A blow-down valve sticks out of the upright wall of a garnet pot, where a passing trolley could hit it from one side. Design a guard for that side. The pot's shell is 760 mm across and 4 mm thick. The valve is screwed into a boss on the shell after the guard is welded on. Its body is 60 mm square and lies between 34 and 104 mm from the shell; its silencer reaches further, up to 125 mm above the valve's axis, and may stay exposed. Its safety valve stands out to 220 mm from the shell. The guard's place on the shell is 6° round from the valve's axis, at the same height. Reckon with a 500 N sideways knock at its outer edge. The yard needs 12 a year.

A flat plate standing straight out from the shell is enough. Set upright, it meets the cylinder along a straight line, so its edge needs no shaping before welding.

I make it 230 mm long and 120 mm high from 6 mm S235. It covers the body's 60 mm height with 30 mm to spare above and below, and reaches 10 mm further out than the safety valve. A plate 100 mm long would guard the body alone, and leave the safety valve standing out 120 mm beyond it.

Centred on its place, 6° round the shell, the plate would clear the body by about 10 mm at the inner end and more further out. That does for the valve in its place, but not for screwing it in: the body's corners swing 42 mm from the axis and would foul the guard by about 2 mm. So the plate stands 7 mm to the side of its place, away from the valve, where they clear it by about 5 mm. This opens a gap of at most 0.13 mm under its edge, which the weld fills. The silencer would swing into the guard as well, and goes on after the valve.

A 500 N knock at the edge bends it with 115,000 N·mm. The section modulus at the weld is 120 x 6² / 6 = 720 mm³, so the stress is 160 N/mm², under the yield of 235 N/mm². The two outer corners are rounded to 6 mm for the sake of hands and hoses. It is laser-cut and painted with the pot.

The shell sets the plate's height. Its 4 mm take half of that bending to each side of the weld, about 57,500 / 320 = 180 N/mm², and the pot's 3 bar adds 28. That makes 208 N/mm², still under yield. With a plate only 100 mm high it would be 216 + 28 = 244 N/mm², and the shell would give.

The part in FreeCAD (millimetres):

```python
"""Valve guard. The edge welded to the shell lies on z = 0; z points out from the shell, y up and x away from the valve."""

import FreeCAD as App
import Part
from FreeCAD import Vector

# stands to the side of its place, so that the valve's corners pass as it is screwed in
p = Part.makeBox(6, 120, 230, Vector(4, -60, 0))
corners = [e for e in p.Edges if e.CenterOfMass.z > 229 and abs(e.CenterOfMass.y) > 59]
p = p.makeFillet(6, corners)

result = p
Part.show(result)
```
